In a hollow robot joint, the wires need a sleeve that turns with the slow output while the motor's rotor spins round it at up to 2,000 rpm. The sleeve also carries a slip ring and the output's encoder ring.

Heights are from the shoulder in the output flange on which it stands:

- 0 to 8.5: flange bore, 18.06 mm
- from 70: rotor bore, 20 mm
- 114.6 to 122.6: polymer bush in the rotor, bore 18.06 mm; it steadies the sleeve
- 127.8 to 134.1: encoder ring, bore 18.02 mm, held by a small set screw; its inner lip must clear the sleeve's end by 0.5 mm
- 95.6 to 133.6: slip ring capsule, 15.5 mm across, inside

The cable is 4.6 mm thick. Loads are slight, but the bush runs dry. 200 a year.

The bush decides the outside. It runs dry at π × 0.018 × 2,000 / 60 = 1.9 m/s, so the tube needs a hard, true surface. I turn 6061-T6 all over to 17.95 mm. Hard anodising brings it to about 17.975, which leaves roughly 0.085 mm of play in the bush. The same diameter leaves a thin glue line in the flange and slides into the encoder ring.

The length is 133.6 mm, so the end is flush with the slip ring and stands 0.5 mm short of the encoder's lip.

Inside, the bore is 15 mm, ample for the cable. The top 38 mm opens to 15.62 mm, which seats the capsule with a glue line and gives it a shoulder to stop on. About 1.2 mm of wall is left there, so the set screw may only be snugged. All end edges are chamfered 0.3 mm to spare the wires and the bush.

The part in CadQuery (millimetres):

```python
"""Large cable tube. z = 0 is the joint's seam, 10.5 above the shoulder in the output flange, so the brief's heights are z + 10.5."""

import cadquery as cq

BOND = 0.03  # glue line
BOARD = 1.6
PILOT = 2  # the reducer's output enters its flange so far
TUBE_UNDER = 0.05  # the cable tube is turned so far under size; hard anodising gives back 0.025, which makes it f7

# z runs from the seam toward the lid
socket_depth = 12
gear_body = (115, 32.5)  # diameter, depth behind the seat
gear_output = (97, 25, 72)  # diameter, height before the seat, bolt circle
gear_input = (54, 7, 45, 4)  # diameter, length behind the body, bolt circle, thread
motor = (100, 23, 6, 75, 62)  # stator diameter, stack, end winding, stator bore, rotor bore
bearing = (25, 37, 7)  # bore, outside, width
tube = (18, 1.5)  # cable tube: diameter, wall
lift = 12  # of the board over the carrier
capsule = (15.5, 38, 8)  # the slip ring of a joint that turns twice round: diameter, length, spindle

journal = (tube[0] - TUBE_UNDER) / 2
tube_bore = tube[0] / 2 - tube[1]
gear_end = gear_output[1] - PILOT + gear_body[1]
hub = gear_end + gear_input[1]
stack_end = hub + 1 + motor[1]
carrier = stack_end + motor[2] + 3
carrier_top = carrier + bearing[2]
board_z = carrier_top + lift
tube_end = board_z + BOARD + 7

low = 1.5 - socket_depth
seat = capsule[0] / 2 + 2 * BOND

result = (
    cq.Workplane("XY", origin=(0, 0, low))
    .circle(journal)
    .circle(tube_bore)
    .extrude(tube_end - low)
    .faces(">Z")
    .workplane()
    .circle(seat)
    .cutBlind(-capsule[1])
    .faces("<Z or >Z")
    .edges()
    .chamfer(0.3)
)
```
